A small robot's battery box hangs behind its shoulders on this part, which, with the box off, should also serve pupils' own builds with M4 places on an 8 mm pitch; 5,000 are wanted a year at the lowest tooling cost. Measured from the middle of the box's mounting face, the box (100 × 51 mm, about 0.15 kg) has 4.2 mm holes at x ±24, y 0, and the shoulder beam's upright flange covers y 17.5 to 27.5 mm with M4 threads at x ±32, y 21.5 mm; the box has notches for screw heads there. Someone may pull the box's lower edge backward with 10 N.

Both neighbours are flat and parallel, so a flat sheet is enough, and laser cutting needs no tool. I choose clear acrylic, 3 mm thick, 92 × 53 mm with 3 mm corner radii. It stays narrower than the box.

Two 4.2 mm holes meet the shoulder beam's threads and two meet the box. A column of five holes at 8 mm pitch on each side, x = ±40, is for the pupils' own builds; the box covers them while it is mounted. Beside each of the box's screws is also a 3 mm hole, but it is off that pitch and too small for M4.

The pull draws the sheet away from the flange, so it bends at the upper screws: 10 N × 47 mm = 0.47 N m. Less two holes, the section is 84 × 3² / 6 = 126 mm³, which gives 3.7 MPa on average. Acrylic is brittle, and the weak spot is at the screws: only 2.4 mm remain above the upper holes, so these must be tightened gently. For the same reason I put no further 4.2 mm holes close beside the box's: at x ±29.5 they would leave only 5.5 − 4.2 = 1.3 mm, just where the box's screws clamp. The holes at x ±24 and ±40 keep to the pitch without them.

The model, in OpenSCAD:

```openscad
// Battery plate.

$fn = 96;

GRID = 8;
HOLE = 4.2;
SLOT_DROP = 6;
PLATE_SCREW_X = 32;
PLATE_W = 92;
PLATE_H = 53;
PLATE_T = 3;
PLATE_R = 3;
PLATE_TOP = -1.5;
PLATE_ROW_X = 40;
PLATE_PIN_X = 34;
PLATE_PIN_D = 3;
BOX_Z = -27.5;
BOX_SCREW_X = 24;
eps = 0.01;

function grid_row(count, pitch = GRID) =
    [for (k = [0 : count - 1]) (k - (count - 1) / 2) * pitch];

PLATE_SCREW_Y = -SLOT_DROP - BOX_Z;
PLATE_Y = PLATE_TOP - PLATE_H / 2 - BOX_Z;
PLATE_HOLES = [
    for (side = [-1, 1]) each [
        for (y = grid_row(5)) [side * PLATE_ROW_X, y, HOLE],
        [side * BOX_SCREW_X, 0, HOLE],
        [side * PLATE_SCREW_X, PLATE_SCREW_Y, HOLE],
        [side * (PLATE_PIN_X - 1), GRID - 1, PLATE_PIN_D]
    ]
];

module rounded_rectangle(w, h, r) {
    offset(r = r)
        square([w - 2 * r, h - 2 * r], center = true);
}

module plate() {
    difference() {
        translate([0, PLATE_Y, 0])
            linear_extrude(PLATE_T)
                rounded_rectangle(PLATE_W, PLATE_H, PLATE_R);
        for (h = PLATE_HOLES)
            translate([h[0], h[1], -eps])
                cylinder(d = h[2], h = PLATE_T + 2 * eps);
    }
}

plate();
```
